- The connection on which users clamp their vacuum line.
- Outer end: KF40 to ISO 2861, that is 55 mm flange, 3 mm rim, 15° back, recess 41.2 × 2.5 mm, tube 44.5 mm outside. Its face stands 49 mm from the sealing face of the mounting plate.
- Inner end: a stainless plate, 4 mm thick, with a 41.2 mm hole. The joint must be vacuum tight, with no gap open to the vacuum, and nothing may project past the plate's sealing face.
- The passage beyond the plate is 36 mm in diameter; the stub shouldn't be narrower.
- A line may pull 100 N sideways at the flange.
- Clean gas, down to 0.01 mbar; 1,000 a year.

Everything here is round, and the KF face needs a clean turned finish, so flange and tube are turned together from 304 stainless. That avoids a second weld between them.

The bore is 38 mm, wider than the 36 mm passage beyond, so the stub doesn't throttle the pump. It leaves a 3.25 mm wall in the 44.5 mm tube.

At the plate the outside steps down to a 41 mm spigot, 1.5 mm long. The shoulder rests on the plate and sets the flange's distance. The spigot ends 2.5 mm short of the sealing face, and the weld is laid in that step from inside. The vacuum then sees the bead and no crevice, and the face can be milled flush.

The spigot is the thinnest section, with 1.5 mm of wall. A 100 N pull, 46.5 mm away, gives 4,650 / 1,770 = 2.6 MPa there.

The part in FreeCAD (millimetres):

```python
"""Inlet stub. It is welded from inside, in the step under its spigot."""

from math import radians, tan

import FreeCAD as App
import Part
from FreeCAD import Vector

INLET_PLATE_T = 4
STUB_SPIGOT = 41
WELD_ROOM = 2.5
INLET_L = 49
KF40 = (55, 41.2, 44.5)
KF_RIM = 3
KF_RECESS = 2.5


def profile(outline):
    points = [Vector(r, 0, z) for r, z in outline]
    return Part.Face(Part.makePolygon(points + points[:1]))


def kf_flange(size, face):
    """(r, z) from the tube over the 15 degree back and the rim into the centring recess."""
    outside, recess, tube = (d / 2 for d in size)
    return [(tube, face - KF_RIM - (outside - tube) * tan(radians(15))), (outside, face - KF_RIM), (outside, face), (recess, face), (recess, face - KF_RECESS)]


STUB_BORE = 38
INLET_PROFILE = [(STUB_SPIGOT / 2, WELD_ROOM), (STUB_SPIGOT / 2, INLET_PLATE_T), (KF40[2] / 2, INLET_PLATE_T), *kf_flange(KF40, INLET_L)]
outline = [(STUB_BORE / 2, WELD_ROOM), *INLET_PROFILE, (STUB_BORE / 2, INLET_L - KF_RECESS)]

result = profile(outline).revolve(Vector(0, 0, 0), Vector(0, 0, 1), 360)
Part.show(result)
```
